- Purpose: holds a cable gland on the rear wall of a control box, on the mast of a mobile pallet wrapper.
- Box wall: 1.5 mm sheet, with a Ø22 mm opening for the gland. The opening's centre is the datum.
- Gland: M16 × 1.5, with an 8 mm long thread and 19 mm across flats.
- Beside it a hanger for a moving conduit is held by a single screw. Its near edge is upright, 24.5 mm outboard of the datum, from 33 to 65 mm below it. This part must keep the hanger from turning.
- The mast's face is 28 mm inboard of the datum, and the box's top is 52 mm above it.
- Loads: about 20 N of sideways drag from the conduit; occasional tugs on the cable.
- Production: 400 a year.

The box wall is too thin for the gland: 1.5 mm holds one turn of an M16 × 1.5 thread. A separate plate of 4 mm S235 holds nearly three. It spares the gland's own nut, but not loose nuts inside the box: each of the plate's two screws needs a lock nut there. It is flat, so it is laser cut and then tapped.

The plate is 48 mm wide, which puts its outboard edge 24 mm from the gland's axis. That leaves 0.5 mm to the hanger. If the conduit drags the hanger round, its edge meets the plate's edge and stops.

For this the plate must reach well below the gland. It runs from 47 mm above the axis to 89 mm below, past the hanger's full height. Two 5.5 mm holes, 108 mm apart, take M5 screws. They sit 8 mm inboard of the gland, so the plate itself cannot turn.

The part in CadQuery (millimetres):

```python
"""Gland plate.

x to the rear, y inboard, z up, from the floor under the wrapper's drive axle.
The centre of the gland's opening, the brief's datum, is at y = -128, z = 1441; the box wall's outer face is at x = 64.
"""

import cadquery as cq

BOX_X = -31
BOX_W = 190
GLAND_Y = -128
GLAND_Z = 1441
GLAND_PLATE_T = 4

BOX_REAR = BOX_X + BOX_W / 2
GLAND = (GLAND_Y, GLAND_Z)
GLAND_PLATE_SCREWS = [(GLAND_Y + 8, 1474), (GLAND_Y + 8, 1366)]


def at_x(x):
    """The plane (y, z) at x, facing the rear."""
    return cq.Workplane("YZ", origin=(x, 0, 0))


def holes(places, d, depth):
    """Holes from the box wall through the plate, at each (y, z)."""
    return at_x(BOX_REAR).pushPoints(places).circle(d / 2).extrude(depth)


plate = (
    at_x(BOX_REAR)
    .center(GLAND_Y, (1352 + 1488) / 2)
    .rect(48, 1488 - 1352)
    .extrude(GLAND_PLATE_T)
    .edges("|X")
    .fillet(3)
    .cut(holes(GLAND_PLATE_SCREWS, 5.5, GLAND_PLATE_T))
    .cut(holes([GLAND], 16, GLAND_PLATE_T))
)

result = plate
```
